- A planetary gearbox has two places where planets would rub sideways on the part behind them. This washer goes between and must stand still.
- Planets: 14.6 mm over the teeth, centres 14.03 mm off the gear axis.
- Fixed ring gear all round: 39 internal teeth, module 1, 39 mm across the tips and 43.3 mm across the roots. The space between two teeth is 2.3 mm wide at the tips and 1.1 mm at 20.9 mm radius.
- A sun gear, 17.6 mm across, turns through the middle.
- Axial room: 0.5 mm.
- Light side thrust, in grease, for the life of the drive.
- 4,000 a year.

The ring gear is the only thing that stands still at both places, so the washer holds on to its teeth. Three lugs reach into the tooth spaces. As 39 divides by three, lugs at 120 degrees all meet a space. They taper from about 2 mm at the tooth tips to 0.8 mm at their ends, which leaves about 0.15 mm a side. That centres the washer as well as stopping it.

The body is 38.4 mm across, 0.3 mm inside the tooth tips, and its 18.6 mm hole clears the sun by 0.5 mm all round.

Hardened spring-steel strip, 0.46 mm thick, fits the 0.5 mm room and resists the hard planet faces. A laser cuts it as it comes, flat and already hard. At 4,000 a year a stamping die for hardened strip would hardly pay.

CAD program (FreeCAD, mm):

```python
"""Thrust washer."""

from math import radians, tan

import FreeCAD as App
import Part
from FreeCAD import Vector

THRUST_D = 38.4
THRUST_BORE = 18.6
THRUST_T = 0.46
LUG_R, LUG_TIP_W, LUG_FLANK = 20.9, 0.8, 22.5  # three lugs stand between the ring's teeth, and centre and hold each thrust washer


def thrust_lug():
    lug_l = LUG_R - THRUST_D / 2 + 1
    tip = LUG_TIP_W / 2
    root = tip + lug_l * tan(radians(LUG_FLANK))
    outline = Part.makePolygon([
        Vector(LUG_R - lug_l, -root, 0),
        Vector(LUG_R, -tip, 0),
        Vector(LUG_R, tip, 0),
        Vector(LUG_R - lug_l, root, 0),
        Vector(LUG_R - lug_l, -root, 0),
    ])
    return Part.Face(outline).extrude(Vector(0, 0, THRUST_T))


lug = thrust_lug()
lugs = [lug.rotated(Vector(0, 0, 0), Vector(0, 0, 1), angle) for angle in (0, 120, 240)]

part = Part.makeCylinder(THRUST_D / 2, THRUST_T).multiFuse(lugs).removeSplitter()
part = part.cut(Part.makeCylinder(THRUST_BORE / 2, THRUST_T + 2, Vector(0, 0, -1)))

result = part
Part.show(result)
```
